A hand-turned collar is to take the rattle out of a telescoping cane. Users have weak or wet hands.

Datum: the lower end of the outer tube, heights upward. That tube is aluminium, 22 mm outside, threaded M22 × 1 from 0 to 14 mm. Directly below its end, from 0 to −6 mm, sits a split plastic ring around the inner tube. The ring is 20.5 mm across at the top, 20.75 when open. Its lowest 1.9 mm narrows to 19.4 mm at 15° to the axis. The collar must push the ring up against the tube's end and wedge it inward, and release it within one turn. The inner tube measures 18.14 mm.

Keep between −18 and +25 mm: a fixed cover lies below, and a thumb button at 33.5 mm above. Stay under 32 mm across. The collar carries none of the user's weight. It lives outdoors. 100,000 a year.

Wet hands need flutes, and an extrusion gives them free along its whole length. So I saw the collar from a fluted 6063-T6 bar section and turn it, then anodise it against the weather.

It is 26.5 mm across and 21 mm long, from −8 to +13 mm. Ten flutes, 0.6 mm deep, with fine serrations between them, give the grip. Both ends are turned down to 24.5 mm, which leaves a fluted band and no sharp flute ends.

Inside, from the bottom: a mouth of 18.8 mm that clears the inner tube by 0.33 mm a side, then a 15° cone that matches the ring and opens to 21 mm. A 2 mm relief lets the threading tool run out. The thread engages the tube over 11 mm, and a plain 22.4 mm counterbore passes over most of what is left. Cone and thread are cut in one chucking, so the wedge closes evenly.

One turn moves the cone 1 mm, which frees 0.54 mm on diameter.

The part in CadQuery (millimetres):

```python
"""Collar. z = 0 is its lower end, 8 mm below the outer tube's lower end.

TUBE_Z, COLLAR_Z and RING_Z are heights above the floor, with the cane at its lowest setting.
"""

from math import cos, radians, sin, tan
import cadquery as cq

TUBE_D = 22
TUBE_Z = 99  # its lower end, inside the collar
THREAD_PITCH = 1
COLLAR_Z, COLLAR_L, COLLAR_D = 91, 21, 26.5
NECK_D, NOSE_D = 24.5, 22  # the plain ends
BAND_FROM, BAND_TO = 2.5, 16.5  # the fluted band, from the lower end
FLUTES, FLUTE_W, FLUTE_DEPTH = 10, 1.8, 0.6
SERRATIONS, SERRATION_DEPTH = 4, 0.15  # fine grooves on each land
MOUTH_D, CORE_D = 18.8, TUBE_D - THREAD_PITCH  # the ends of the inner cone
RELIEF_D, RELIEF_Z, RELIEF_W = 22.2, 5.2, 2  # thread relief
SKIRT_D, SKIRT_L = 22.4, 2  # plain counterbore that passes over the end of the tube's thread
RING_TIP_D = 19.4
RING_H = 6
RING_CONE = 15
RING_Z = TUBE_Z - RING_H


def collar_outline():
    """The extruded section: flutes with finely serrated lands between them."""
    r, pitch = COLLAR_D / 2, 360 / FLUTES
    half = FLUTE_W / 2 / radians(r)
    fine = (pitch - 2 * half) / (2 * SERRATIONS)
    sector = [(r - FLUTE_DEPTH, -half / 2), (r - FLUTE_DEPTH, half / 2)]
    sector += [(r - k % 2 * SERRATION_DEPTH, half + k * fine) for k in range(2 * SERRATIONS + 1)]
    return [(q * cos(radians(a + n * pitch)), q * sin(radians(a + n * pitch))) for n in range(FLUTES) for q, a in sector]


def cone_z(d):
    """Height in the collar at which its inner cone has the diameter d."""
    return RING_Z - COLLAR_Z + (d - RING_TIP_D) / 2 / tan(radians(RING_CONE))


COLLAR_NOSE = [(NOSE_D, 0), (NECK_D, 1.5), (NECK_D, BAND_FROM), (NECK_D + 3, BAND_FROM + 1.5)]
COLLAR_NECK = [(NECK_D - 0.8, COLLAR_L), (NECK_D, COLLAR_L - 0.4), (NECK_D, BAND_TO), (NECK_D + 3, BAND_TO - 1.5)]
COLLAR_SKIRT = [(SKIRT_D + 0.4, COLLAR_L), (SKIRT_D, COLLAR_L - 0.2), (SKIRT_D, COLLAR_L - SKIRT_L + 0.2), (TUBE_D, COLLAR_L - SKIRT_L)]
COLLAR_CONE = [(CORE_D, cone_z(CORE_D)), (MOUTH_D, cone_z(MOUTH_D)), (MOUTH_D, 0)]

relief_top = RELIEF_Z + RELIEF_W
thread = [(TUBE_D, relief_top), (RELIEF_D, relief_top), (RELIEF_D, RELIEF_Z), (CORE_D, RELIEF_Z)]
profile = (
    cq.Workplane("XZ")
    .polyline([(d / 2, z) for d, z in COLLAR_NOSE + COLLAR_NECK[::-1] + COLLAR_SKIRT + thread + COLLAR_CONE])
    .close()
    .revolve(360, (0, 0, 0), (0, 1, 0))
)
collar = cq.Workplane("XY").polyline(collar_outline()).close().extrude(COLLAR_L).intersect(profile)

result = collar
```
